- Lifts one corner of a 146 g quadcopter: 0.36 N at 18,000 rpm in hover. Turns clockwise seen from above.
- Motor shaft: 1.5 mm across, standing 6.5 mm above the can's top face. A nose 3.5 mm across and 0.5 high surrounds its foot.
- Nearest obstacle: the battery's corner, 43 mm from the axis.
- Torque up to 5 mN m; unloaded speed 32,000 rpm.
- A pupil presses it on with a thumb, without tools or glue, and it must still grip in damp, warm rooms.
- 40,000 a year from our own presses, which can't fill polycarbonate under 1.0 mm.

Polycarbonate can't be filled at 0.6 mm here, so I mould it in natural PA6, which also bears the constant stretch of the hub.

Two blades reach a radius of 38 mm, 5 mm short of the battery. The pitch falls from 32 degrees at the root to 14 at the tip, with the leading edge high. In plan a blade is widest, 9 mm, at a third of the radius. Thickness runs from 1.3 to 0.6 mm. A blade weighs about 0.18 g with its centre 17 mm out, so at 32,000 rpm it pulls with some 35 N on 6 mm² at the hub: 6 MPa.

The bore is 1.43 mm and grips over about 3 mm, behind a 2.2 mm lead-in that lets a thumb start it. The shaft bottoms in it and leaves the hub 1.2 mm above the can. The hub is cored between four webs, so that it doesn't sink. The grip is to be tested at the widest bore.

The model, in FreeCAD:

```python
"""Propeller CW. Origin: on the axis at the hub's underside, 1.2 mm above the can's top face; z points up."""

import math
import FreeCAD as App
import Part
from FreeCAD import Vector

FINE_DRAFT = 0.75  # on the hub's core
RIB = 1.0
PLAY = 0.1
LEAD_IN = 0.3
SHAFT_D, SHAFT_PROUD = 1.5, 6.5
HUB_D, HUB_H, HUB_LIFT, HUB_BAND, HUB_TOP_D = 7.2, 7.8, 1.2, (2.2, 5.0), 2.4
HUB_BOSS_D, HUB_ROOM_D, HUB_ROOM_H, HUB_GRIP, HUB_WEBS = 3.5, 5.1, 4.2, 0.07, 4
HUB_LEAD_IN = 2.2
BLADE_Z, BLADE_CAMBER, BLADE_EDGE = 3.6, 0.04, 0.3
BLADE_FULLNESS = [(0, 0), (0.08, 0.75), (0.3, 1), (0.65, 0.95), (0.85, 0.7), (1, 0)]  # share of the chord, share of the thickness over that of the edges
BLADE = [(2.6, 1.9, 1.9, 32, 1.3), (5, 2.5, 3.5, 31, 1.15), (8.5, 3.1, 5.2, 28, 1.0), (13, 3.3, 5.7, 25, 0.85), (20.5, 3.1, 4.0, 21, 0.7), (29, 2.6, 2.4, 17, 0.6),
         (37.9, 2.1, 1.9, 14, 0.6)]  # natural nylon fills a blade of 0.6, and bears the push fit; the tip is no thinner
SIDES = (1, -1)
ORIGIN, UP = Vector(0, 0, 0), Vector(0, 0, 1)


def camber_line(row, share):
    """y and z of the blade's middle surface, at a share of the chord from the leading edge."""
    _, lead, trail, angle, _ = row
    y = -lead + share * (lead + trail)
    return y, BLADE_Z - y * math.tan(math.radians(angle)) + BLADE_CAMBER * (lead + trail) * 4 * share * (1 - share)


def spline(points):
    curve = Part.BSplineCurve()
    curve.interpolate(points)
    return curve.toShape()


def blade_section(row):
    points = [camber_line(row, share) for share, _ in BLADE_FULLNESS]
    *_, angle, thickness = row
    halves = [(BLADE_EDGE + fullness * (thickness - BLADE_EDGE)) / 2 / math.cos(math.radians(angle)) for _, fullness in BLADE_FULLNESS]
    back, face = ([Vector(row[0], y, z + s * half) for (y, z), half in zip(points, halves)] for s in SIDES)
    return Part.Wire([
        spline(back),
        Part.makeLine(back[-1], face[-1]),
        spline(face[::-1]),
        Part.makeLine(face[0], back[0]),
    ])


def make_hub():
    low, high = HUB_BAND
    outline = Part.makePolygon([Vector(x, 0, z) for x, z in [
        (HUB_TOP_D / 2, HUB_H), (0, HUB_H), (0, 0), (HUB_D / 2 - PLAY, 0), (HUB_D / 2, low), (HUB_D / 2, high)]])
    # the dome's arc leaves the band upright
    run, rise = (HUB_D - HUB_TOP_D) / 2, HUB_H - high
    radius = (run**2 + rise**2) / (2 * run)
    half_turn = math.atan2(rise, radius - run) / 2
    middle = Vector(HUB_D / 2 - radius + radius * math.cos(half_turn), 0, high + radius * math.sin(half_turn))
    dome = Part.Arc(Vector(HUB_D / 2, 0, high), middle, Vector(HUB_TOP_D / 2, 0, HUB_H)).toShape()
    return Part.Face(Part.Wire(outline.Edges + [dome])).revolve(ORIGIN, UP, 360)


def make_core():
    """The room between the hub's webs, narrower towards the top."""
    draft = HUB_ROOM_H * math.tan(math.radians(FINE_DRAFT))
    room = Part.makeCone(HUB_ROOM_D / 2, HUB_ROOM_D / 2 - draft, HUB_ROOM_H)
    core = room.cut(Part.makeCone(HUB_BOSS_D / 2, HUB_BOSS_D / 2 + draft, HUB_ROOM_H))
    foot, top = RIB / 2, RIB / 2 + draft
    profile = Part.makePolygon([Vector(-HUB_D / 2, y, z) for y, z in [
        (-foot, 0), (foot, 0), (top, HUB_ROOM_H), (-top, HUB_ROOM_H), (-foot, 0)]])
    web = Part.Face(profile).extrude(Vector(HUB_D, 0, 0))
    for i in range(HUB_WEBS // 2):
        core = core.cut(web.rotated(ORIGIN, UP, i * 360 / HUB_WEBS))
    return core


def make_propeller_cw():
    blade = Part.makeLoft([blade_section(row) for row in BLADE], True, False, False, 8)
    propeller = make_hub().fuse([blade, blade.rotated(ORIGIN, UP, 180)]).removeSplitter()
    propeller = propeller.cut(make_core())  # the hub is cored between webs
    bore = (SHAFT_D - HUB_GRIP) / 2  # grips the motor shaft all round, also when damp and warm; the shaft bottoms in it
    propeller = propeller.cut(Part.makeCylinder(bore, SHAFT_PROUD - HUB_LIFT))
    return propeller.cut(Part.makeCone(bore + LEAD_IN / 2, bore, HUB_LEAD_IN))  # a long lead-in lets a thumb push it on


result = make_propeller_cw()
Part.show(result)
```
